- Forms the front end of a rail that wafer carriers slide onto, and closes that rail's hollow end.
- Datum: the outer face of the cage's front ring. Nothing may stand out past it.
- The ring is 10 mm thick, with a round notch of 20.4 mm diameter for this part. The notch's centre lies 5 mm inside the edge of the ring's 256 mm bore, so it is open on that side, and the carrier passes through the bore.
- Behind, a 20 mm tube with a 14 mm bore begins 20 mm from the datum. It has a flat on top, 9 mm above its centre, on which the carrier's rail slides.
- Carriers arrive by hand and may be a few millimetres low.
- Deionised water; the tube must be sealed.
- 200 a year.

The carrier should meet no step, so this piece continues the tube's 20 mm diameter and its flat, 9 mm above centre. It is 19 mm long ahead of the tube and ends 1 mm inside the ring's face.

An 8 mm radius rounds the tip. The surface there starts only 2 mm above centre and rises to the flat, so a rail that comes in 3 mm low meets a 60° slope and is lifted on instead of hitting an edge. The slope steepens toward the tip: 7 mm low, it stands square to the rail and stops it.

At the back, a plug 13.6 mm in diameter and 8 mm long enters the bore with 0.4 mm of play and centres the nose for welding. The weld runs all round to seal the tube, and is dressed flush on the flat. A 0.5 mm chamfer starts the plug in the bore. I turn the piece from 316L bright bar that already has the right diameter, then mill the flat.

The model, in CadQuery:

```python
"""Guide nose. Z = 0 is its joint with the tube, 20 mm behind the ring's outer face; the tip points to -Z and the flat faces +Y."""

import cadquery as cq

EDGE = 0.5
PLAY = 0.4
ROD_D = 20
ROD_WALL, PLUG_L = 3, 8  # the rod is hollow, and closed by its nose
PLUG_D = ROD_D - 2 * ROD_WALL - PLAY
LAND_Y = 9  # the flat that a cassette's side rail lies on
ROD_NOSE_L = 19
ROD_NOSE = 8

nose = (
    cq.Workplane("XY")
    .circle(ROD_D / 2)
    .extrude(-ROD_NOSE_L)
    .faces("<Z")
    .edges()
    .fillet(ROD_NOSE)
    .faces(">Z")
    .workplane(origin=(0, 0, 0))
    .circle(PLUG_D / 2)
    .extrude(PLUG_L)
    .faces(">Z")
    .edges()
    .chamfer(EDGE)
)

land = (
    cq.Workplane("XY", origin=(0, LAND_Y, -ROD_NOSE_L))
    .box(ROD_D, ROD_D, ROD_NOSE_L, centered=(True, False, False))
)

result = nose.cut(land)
```
